- Sits on the motor shaft of a robot's side brush and drives the first gear.
- Needed: 200,000 a year, two per robot.
- Shaft: steel, 2.0 mm, knurled to 2.02 mean diameter.
- Datum: inner face of the gearcase cover, distances along the shaft. The knurl runs from 0 to 4.0; the shaft ends at 4.5.
- Mating gear: acetal, 48 teeth, module 0.5, 20 degrees, profile shift -0.3, from 0.5 to 3.5. Its axis is 14.25 mm away.
- About 4,000 rpm; 7 mN m when the brush jams.
- Greased; the motor warms the shaft.

With 14.25 mm between the axes, a 48-tooth gear leaves nine teeth for the pinion. So few teeth are undercut at the root. The shift of +0.3 that matches the gear reduces this, though 0.47 would be needed to avoid it.

The root is 3.55 in diameter, so only 0.78 of wall stands round the 2 mm bore. A plastic pinion could creep or split there, pressed on a warm knurled shaft. Brass holds the fit, and this free-cutting grade turns, reams and hobs quickly from bar.

A jam puts 7 / 2.25 = 3.1 N on a tooth, about 7 MPa, so strength does not set the width. The pinion is 3.8 wide to overlap the 3 mm gear at both sides. Fitted 0.2 from the cover, it stands 0.3 past the gear on one side and 0.5 on the other.

CAD program (build123d, mm):

```python
"""Brush pinion. Its end toward the gearcase cover lies on z = 0, which is 0.2 from the cover's inner face; z runs along the shaft, away from the cover."""

from math import acos, cos, degrees, pi, radians, sin, sqrt, tan
from build123d import *

ADD = Mode.ADD
CUT = Mode.SUBTRACT


def step(start, length, angle):
    return start[0] + length * cos(radians(angle)), start[1] + length * sin(radians(angle))


MODULE, SHIFT, BACKLASH = 0.5, 0.3, 0.05
BRUSH_PINION_TEETH = 9
PINION_W = 3.8
SHAFT_D = 2


def disc(d, x=0, y=0):
    return discs(d, [(x, y)])


def discs(d, points):
    with BuildSketch() as sketch:
        with Locations(*points):
            Circle(d / 2)
    return sketch.sketch


def prism(sketch, z0, z1, draft=0):
    """The sketch at height z0, drawn up or down to z1, and narrower there by the draft."""
    way = Vector(0, 0, 1 if z1 > z0 else -1)
    with BuildPart():
        solids = extrude(Pos(0, 0, z0) * sketch, amount=abs(z1 - z0), dir=way, mode=Mode.PRIVATE).solids()
    if draft:
        walls = lambda solid: [face for face in solid.faces() if abs(face.normal_at().Z) < 0.5]
        solids = [solid.draft(walls(solid), Plane((0, 0, z0), z_dir=way), draft) for solid in solids]
    return Part(solids)


def rise(sketch, z0, z1, draft=0, mode=ADD):
    add(prism(sketch, z0, z1, draft).solids(), mode=mode)


def sink(sketch, z0, z1, draft=0):
    rise(sketch, z0, z1, draft, CUT)


def teeth(count, shift):
    """Involute teeth, 20 degrees; one tooth lies on +x."""
    pitch = MODULE * count / 2
    base, tip, root = pitch * cos(radians(20)), pitch + MODULE * (1 + shift), pitch - MODULE * (1.25 - shift)
    involute = lambda r: sqrt(max(r * r / base ** 2 - 1, 0)) - acos(min(base / r, 1))
    half = lambda r: degrees((pi / 2 + 2 * shift * tan(radians(20))) / count - BACKLASH / (2 * pitch) + involute(pitch) - involute(r))
    flank = lambda r, side, n=0: step((0, 0), r, 360 * n / count + side * half(r))
    with BuildLine() as tooth:
        ThreePointArc(flank(root, -1), flank((root + tip) / 2, -1), flank(tip, -1))
        Line(flank(tip, -1), flank(tip, 1))
        ThreePointArc(flank(tip, 1), flank((root + tip) / 2, 1), flank(root, 1))
        Line(flank(root, 1), flank(root, -1, 1))
    return Sketch([Face(Wire([edge.rotate(Axis.Z, 360 * k / count) for k in range(count) for edge in tooth.edges()]))])


count = BRUSH_PINION_TEETH

with BuildPart() as gear:
    extrude(teeth(count, SHIFT), amount=PINION_W)
    sink(disc(SHAFT_D), 0, PINION_W)

result = gear.part
```
